Nine lines for a machine's moving head, a 40 mm oil hose and eight thinner hoses and cables, arrive through a level beam of 100 mm square tube with 3 mm walls, and this last piece of the arch turns them sideways and down to the point from which they hang free. It is welded across the beam's open end; its mouth has to lie 455 mm to the side of the beam's axis and 505 mm below it, and the lines form a bundle 75 mm across as they pass from one piece to the other. The free loops below pull with about 150 N by estimate, oil mist is always present, and the yearly need is 12.

The mouth's position sets slope and length: atan(505/455) = 48 degrees downward, and 680 mm from the beam's axis. A straight length of tube does this, so I saw it from the beam's own stock, 100 mm square with 3 mm walls in S235, and weld it on. No bending or tooling is needed.

The beam meets one side of the spout, turned 48 degrees to it. A round opening suits any angle, and 76 mm, made with a hole saw, just passes the 75 mm bundle and leaves 11 mm of wall beside its rounded edge, on either side, for the weld. The tube runs on 70 mm past the beam's axis, so that it backs the beam's corner there; the two corners at its sides overhang by 18 mm and stay open.

Both ends stay open; through the upper one a fitter can guide the lines round the turn. On square sawn edges at port and mouth the lines would chafe through as the head moves. The port is only 1 mm wider than the bundle and has no room for an edging, so its edges are rounded to 1 mm inside and out with a hand grinder, which reaches the inner one through the upper end. The mouth gets a push-on NBR edging for 3 mm sheet, glued on in four lengths, as it can't follow the tube's 3 mm inner corners; up to 3 mm thick, it leaves 88 mm for the bundle. The load is slight: 150 N x 0.455 m = 68 N m, about 2 N/mm² in the tube.

The model, in OpenSCAD:

```openscad
// Arch spout. The origin lies where its axis crosses the beam's;
// z runs down the slope to the mouth, and the beam joins from -x.
// An NBR edging covers the mouth's sawn edge.

$fn = 96;

ARCH_TUBE = 100;
SPOUT_LENGTH = 680;
SPOUT_PORT = 76;
PORT_EDGE = 1;  // radius of the port's edges, on which the lines bear

module rounded_square(size, r) {
    offset(r = r) square(size - 2 * r, center = true);
}

module box_tube(size, span, wall = 3) {
    translate([0, 0, span[0]])
        linear_extrude(height = span[1] - span[0])
            difference() {
                rounded_square(size, 2 * wall);
                rounded_square(size - 2 * wall, wall);
            }
}

// Cuts a hole through a wall that lies on z = 0, with both its edges rounded.
module rounded_port(d, r, wall = 3) {
    rotate_extrude()
        difference() {
            translate([0, -1])
                square([d / 2 + r, wall + 2]);
            translate([(d + wall) / 2, wall / 2])
                rounded_square(wall, r);
        }
}

difference() {
    box_tube(ARCH_TUBE, [-70, SPOUT_LENGTH]);
    translate([-ARCH_TUBE / 2, 0, 0])
        rotate([0, 90, 0])
            rounded_port(SPOUT_PORT, PORT_EDGE);
}
```
